- Carries the board, fan, end plates, latch and cover of a slide-in power supply.
- Datum (mm): x from centreline, y from front, z from underside. End plates close it at y 0 and 288.
- Bay: 51 wide, 40.3 high. A floor tab, 5 wide, enters 5 at the rear, x -13.
- Board standoffs, for 4.2 holes, at (15,26) (-17.5,26) (0.5,102) (-17.5,168) (18,161.5) (18.3,229.5) (-18.3,265.5) (-1.3,281).
- Flush M2.5 screws, heads 3.8, both walls, (y,z): (5.7,23.5) (59.8,23.5) (59.8,33) (282.3,15) (282.3,32) (153.5,34) (269,34); floor (13.6,5.7).
- Cover: underside z 39.2; its ears fill the wall plane to y 9.8 above z 28.
- Latch strip inside the right wall: outer face x 22.85, 2 mm rivets at y 45.5 and 55.5, z 8, heads 1.2 high, pull 100 N. Its catch, 4 high, swings through at y 5.5 to 17.
- Leads are tied to the left wall at y 45, 102, 171, z 29.5; ties 2.5 x 1.
- 20,000 a year.

Everything hangs on this piece, yet nothing but the latch's catch may stand outside its walls. It is a U-channel of 0.8 mm galvanised steel from a progressive die, 50.5 mm wide, which leaves 0.5 mm in the bay.

- The walls stop at z 39.2, under the cover. Their front corners are cut away for its ears.
- Screw holes are countersunk to 3.8 mm, so the heads lie flush.
- The rivet seats are sunk 1.6 mm. That brings the wall to the strip and leaves the 1.2 mm heads 0.4 mm below the face. Each rivet bears 50 N on 2.1 x 0.8 mm, 30 MPa.
- A window 12 x 5 mm gives the catch 0.5 mm above and below.
- Three bridges are pressed 1.9 mm inward from the left wall. Their sides open 1.1 mm, enough for a tie, which then stays inside the outline.
- The rear notch, 6 x 6 mm, clears the bay's tab.

The model, in CadQuery:

```python
"""Base."""

import cadquery as cq

WIDTH, HEIGHT, LENGTH = 50.5, 40, 288
T, BEND_R = 0.8, 0.8  # sheet, inner bend radius
SIDE_X, WALL_X, ROOF_Z = WIDTH / 2, WIDTH / 2 - T, HEIGHT - T
SIDES = (-1, 1)
FLANGE_SCREW = 5.7
SINK_D = 3.8
SINK_HOLE = 2.7
PANEL_SCREW_Z, EAR_SCREW_Z, GRILLE_SCREW_ZS = 23.5, 33, (15, 32)
EAR_LENGTH, EAR_Z = 9.8, 28
TAB_YS = (35, 153.5, 269)
TAB_SCREW_Z = 34
BAY_KEY_X, BAY_KEY = -13, 6  # notch in the floor for the bay's tab, which stops a module that is upside down
FOOT_X = 13.6
BLADE_Z = 2
BLADE_HEIGHT = 12
RIVET_YS, RIVET_D, RIVET_SEAT, RIVET_RISE = (45.5, 55.5), 2, 5, 1.6
CATCH_ROOT = 17
CATCH_WIDTH = 4
CATCH_WINDOW_Y = 5
LATCH_Z = BLADE_Z + BLADE_HEIGHT / 2
STANDOFFS = [(15, 26), (-17.5, 26), (0.5, 102), (-17.5, 168), (18, 161.5), (18.3, 229.5), (-18.3, 265.5), (-1.3, 281)]
STANDOFF_D = 4.2
FAN_Y = 65.5
TIE_YS = (45, 102, 171)
TIE_Z = 29.5
BRIDGE = (11, 3, 1.9)
BRACKET_SCREWS = [(FAN_Y - FLANGE_SCREW, z) for z in (PANEL_SCREW_Z, EAR_SCREW_Z)]
GRILLE_SCREWS = [(LENGTH - FLANGE_SCREW, z) for z in GRILLE_SCREW_ZS]
COVER_SCREWS = [(y, TAB_SCREW_Z) for y in TAB_YS[1:]]
WALL_SCREWS = [(FLANGE_SCREW, PANEL_SCREW_Z), *BRACKET_SCREWS, *GRILLE_SCREWS, *COVER_SCREWS]


def span(xs, ys, zs):
    """A box between limits."""
    return cq.Workplane("XY", origin=(xs[0], ys[0], zs[0])).box(
        xs[1] - xs[0], ys[1] - ys[0], zs[1] - zs[0], centered=False
    )


def countersink(body, plane, points):
    """Countersunk holes through the sheet, from the plane on its outer face."""
    return (
        body.copyWorkplane(cq.Workplane(plane))
        .pushPoints(points)
        .cskHole(SINK_HOLE, SINK_D, 90, depth=T)
    )


def press_in(body, punch, side):
    """Presses the punch's shape into the sheet of the left (-1) or right (1) wall."""
    return body.union(punch.translate((-side * T, 0, 0))).cut(punch)


# floor and walls, folded from one sheet
inside = span((-WALL_X, WALL_X), (0, LENGTH), (T, HEIGHT)).edges("|Y and <Z").fillet(BEND_R)
base = (
    span((-SIDE_X, SIDE_X), (0, LENGTH), (0, ROOF_Z))
    .edges("|Y and <Z")
    .fillet(BEND_R + T)
    .cut(inside)
)

for side in SIDES:
    wall = cq.Plane(origin=(side * SIDE_X, 0, 0), xDir=(0, 0, 1), normal=(side, 0, 0))
    base = countersink(base, wall, [(z, -side * y) for y, z in WALL_SCREWS])

# room for the cover's ears
base = base.cut(span((-SIDE_X, SIDE_X), (0, EAR_LENGTH + T / 2), (EAR_Z - T / 2, HEIGHT)))

underside = cq.Plane(origin=(FOOT_X, FLANGE_SCREW, 0), xDir=(1, 0, 0), normal=(0, 0, -1))
base = countersink(base, underside, [(0, 0)])

base = base.cut(
    span((BAY_KEY_X - BAY_KEY / 2, BAY_KEY_X + BAY_KEY / 2), (LENGTH - BAY_KEY, LENGTH + BAY_KEY), (0, T))
)

for y in TIE_YS:
    bridge = (
        cq.Workplane("XY", origin=(-SIDE_X, y, TIE_Z))
        .polyline(
            [
                (0, -BRIDGE[0] / 2),
                (BRIDGE[2], -BRIDGE[0] / 2 + BRIDGE[2]),
                (BRIDGE[2], BRIDGE[0] / 2 - BRIDGE[2]),
                (0, BRIDGE[0] / 2),
            ]
        )
        .close()
        .extrude(BRIDGE[1] / 2, both=True)
    )
    base = press_in(base, bridge, -1)

for y in RIVET_YS:  # sunk seats keep the rivet heads inside the bay's outline
    seat = cq.Solid.makeCone(
        RIVET_SEAT / 2 + RIVET_RISE,
        RIVET_SEAT / 2,
        RIVET_RISE,
        pnt=cq.Vector(SIDE_X, y, LATCH_Z),
        dir=cq.Vector(-1, 0, 0),
    )
    base = press_in(base, cq.Workplane(obj=seat), 1)
base = (
    base.copyWorkplane(cq.Workplane("YZ", origin=(SIDE_X, 0, 0)))
    .pushPoints([(y, LATCH_Z) for y in RIVET_YS])
    .hole(RIVET_D + 0.1, RIVET_RISE + T)
)

window = CATCH_WIDTH / 2 + 0.5
base = base.cut(span((WALL_X, SIDE_X), (CATCH_WINDOW_Y, CATCH_ROOT), (LATCH_Z - window, LATCH_Z + window)))

base = (
    base.copyWorkplane(cq.Workplane("XY", origin=(0, 0, T)))
    .pushPoints(STANDOFFS)
    .hole(STANDOFF_D, T)
)

result = base
```
